In a wood chipper, rotating knives shear branches against a fixed edge. Design that edge as a replaceable piece.

Datum: on the rear face of the machine plate, where the face of a fixed stop meets the middle plane of the branch's path. Distances run from the stop toward the branch, and across.
- It lies flat on the plate. The stop is 5 mm high and runs from -46 to +36 mm across. Its corners are rounded 3 mm in plan, so its flat face runs from -43 to +33 mm.
- Two M6 countersunk screws come through the plate, 19 mm from the stop, at -12 and +22 mm across.
- The knives pass in a plane 8.5 mm from the plate. The gap must be 0.5 to 1.5 mm.
- The branch's floor line, 1 mm short of the knives, is 27 mm from the stop. The edge must be 0.5 to 1.5 mm beyond.
- Each cut pushes 4,000 N toward the stop.
- Sap, grit and damp. 3,000 a year, plus spares.

The edge must stay sharp under repeated blows, so the piece is tool steel O1, hardened to 54 HRC. It is a plain block, 28 x 82 x 7.5 mm.

Each size follows from a neighbour. A thickness of 7.5 mm leaves 1 mm to the knives. A width of 28 mm puts the edge 1 mm beyond the line of the branch's floor. The length matches the stop, so the back edge bears on all of the stop's flat face: 4,000 N over 76 x 5 mm is 10.5 MPa. The screws then only hold the block down.

Both holes are tapped M6 right through, so no nut stands in the knives' way. They are made before hardening. The faces and the edge are ground afterwards, because heat treatment moves the steel and the gap is only 1 mm. The cutting edge is left square.

The part in OpenSCAD (millimetres):

```openscad
// Anvil. The stop's face is at x = -123, and y = 0 is the middle plane of the branch's path; z = 0 faces the knives, z = 7.5 lies on the plate.

$fn = 96;

ANVIL_T = 7.5;
ANVIL_U = [-123, -95];
ANVIL_V = [-46, 36];
ANVIL_SCREWS = [[-104, -12], [-104, 22]];

eps = 0.01;

difference() {
    translate([ANVIL_U[0], ANVIL_V[0], 0])
        cube([ANVIL_U[1] - ANVIL_U[0], ANVIL_V[1] - ANVIL_V[0], ANVIL_T]);
    for (p = ANVIL_SCREWS)
        translate([p[0], p[1], -eps])
            cylinder(d = 6, h = ANVIL_T + 2 * eps);
}
```
